Pressed by a fingertip while a blender's trigger is fully pulled, this button must hook the trigger so that the motor runs on, then spring out at the next squeeze. Depths count from the tool's mid-plane toward the button's side: it slides in a housing with a 4.24 mm hole from 7 to 9.5, room for a 7 mm spring that stands on 9.5 and is 11 mm long at rest, and a 9.3 mm well from a step at 15 out to 24, where it begins to flare, to let the fingertip in, up to 15.2 mm at a guard rim at 31, which a flat hand must not be able to press past. The trigger's 2 mm thick fin lies from −4 to −6 with a 5 mm eye on the button's axis, and shifts 0.95 mm sideways as the trigger eases back; the spring pushes with 3 to 5 N, hands are wet, and 4,000 are needed a year.

A hook that slides and catches thousands of times wants a slippery, tough plastic, so it is moulded in acetal, parted along its axis.

At rest the head ends at 29.5, 1.5 mm below the guard's rim, out of reach of a flat hand. The tip stands at −2, so the first 2 mm of travel do nothing. The full travel is 5.5 mm, until the 9 mm head meets the step at 15.

The tip is a 4 mm barb, coned to find the 5 mm eye. Behind it a 3 mm neck, 2.8 mm long, takes the 2 mm fin. When the eye shifts by 0.95 mm, the barb overlaps its edge by 0.45 mm and holds against the spring. The next full squeeze brings the eye back in line and frees it.

The stem is 4 mm, with a groove for a 3.2 mm E-clip that stops the button inside the housing wall. The head is cored from both sides down to a 2.5 mm web, so it does not sink as it cools.

CAD program (CadQuery, mm):

```python
"""Run button. Along z from its tip: coned barb, neck, the clip's groove, stem, and a head that is cored from both sides."""

import math

import cadquery as cq

WALL = 2.5
RUN_D = 9
RUN_TOP = 29.5
RUN_STEM, RUN_NECK, RUN_TIP, BARB_T, RUN_FLOOR = 4, 3, -2, 1.1, 7  # after 2 mm of idle travel its barb hooks in the eye of the trigger's fin until the next squeeze
FIN_T = 2
E_CLIP_GROOVE = 3.2
E_CLIP_T = 0.6
RUN_SPRING_LONG = 11


def ring(inside, outside, high):
    return cq.Workplane("XY").circle(outside / 2).circle(inside / 2).extrude(high)


RUN_LONG, RUN_SHOULDER = RUN_TOP - RUN_TIP, RUN_FLOOR + WALL + RUN_SPRING_LONG - RUN_TIP

stem, head, groove = RUN_STEM / 2, RUN_D / 2, E_CLIP_T + 0.05
button = (
    cq.Workplane("XZ")
    .polyline([(0, 0), (stem - 0.7, 0), (stem, 0.7), (stem, RUN_SHOULDER), (head, RUN_SHOULDER), (head, RUN_LONG - 1), (head - 0.8, RUN_LONG - 0.2), (0, RUN_LONG)])
    .close()
    .revolve(360, (0, 0), (0, 1))
    .cut(ring(RUN_NECK, RUN_D, FIN_T + 0.8).translate((0, 0, BARB_T)))
    .cut(ring(E_CLIP_GROOVE, RUN_D, groove).translate((0, 0, RUN_FLOOR - RUN_TIP - groove)))
)

# the cores narrow by 1 degree a side towards the web between them
middle, mouth = RUN_SHOULDER + 3.5, 3.4 / 2
bottom = mouth - (head - WALL / 2) * math.tan(math.radians(1))
for side in (-1, 1):
    core = (
        cq.Workplane("YZ")
        .polyline([
            (side * head, middle - mouth),
            (side * head, middle + mouth),
            (side * WALL / 2, middle + bottom),
            (side * WALL / 2, middle - bottom),
        ])
        .close()
        .extrude(RUN_D, both=True)
    )
    button = button.cut(core)

result = button
```
